In a child's prosthetic finger, one part makes the end joint bend together with the knuckle. It connects a pin on the hand to a pin on the fingertip, crossing from the back of the finger to the palm side.

With the finger straight, from the knuckle's axis (X to the tip, Z to the back):
- hand pin at X 4.33, Z 2.5; fingertip pin at X 29.5, Z -4.33; both 2.02 mm thick;
- end joint's axis at X 27, Z 0;
- a spring coil of 2.1 mm outer radius surrounds each joint's axis, in the same plane as this part;
- a cord roller runs 0.85 mm to one side of the finger's middle plane.

Both joints turn through 90°. A backward push of 10 N may act 31.5 mm beyond the end joint. Play at the pins shows at the fingertip, so keep it small. Expect sweat and rain. Quantity: 900 a year.

The pins lie 25.17 mm apart along the finger and 6.83 mm across it, so the hole centres are 26.08 mm apart. The line between them passes 3.5 mm from the end joint, and the push makes 10 x 31.5 / 3.5 = 90 N of tension.

A flat bar of stainless 304 carries that easily: 2 x 1.5 mm gives 30 MPa. Width is set by the coils. A 2 mm bar clears them by 0.4 mm at both ends of travel, and a 3 mm bar would touch. Thickness is 1.5 mm, which leaves 0.1 mm beside the roller.

The eyes are 4.4 mm across, 0.7 mm clear of the coils, and blend into the bar with 2 mm radii. The outline is laser-cut. Both holes are then drilled and reamed to 2.1 mm, because a cut edge alone is too rough for a pivot with 0.08 mm of play.

CAD program (OpenSCAD, mm):

```openscad
// Finger link, lying flat: the hand pin's hole is at the origin, X runs to the fingertip pin's hole and Z through the thickness.

$fn = 96;
eps = 0.01;

FINGER_L = 27;
LINK_ARM = 5;
LINK_ROOT_ANGLE = 30;
LINK_TIP_ANGLE = 60;
LINK_T = 1.5;
LINK_W = 2;
LINK_EYE_R = 2.2;
LINK_HOLE = 2.1;
LINK_FILLET = 2;

function polar(r, degrees) = [r * cos(degrees), r * sin(degrees)];

ROOT_PIN = polar(LINK_ARM, LINK_ROOT_ANGLE);
TIP_PIN = polar(LINK_ARM, -LINK_TIP_ANGLE);

link_length = norm([FINGER_L, 0] + TIP_PIN - ROOT_PIN);

module link_outline() {
    // Fillets where the bar meets the eyes
    offset(r = -LINK_FILLET) offset(delta = LINK_FILLET) {
        translate([0, -LINK_W / 2]) square([link_length, LINK_W]);
        for (x = [0, link_length])
            translate([x, 0]) circle(LINK_EYE_R);
    }
}

difference() {
    linear_extrude(LINK_T) link_outline();
    for (x = [0, link_length])
        translate([x, 0, -eps]) cylinder(d = LINK_HOLE, h = LINK_T + 2 * eps);
}
```
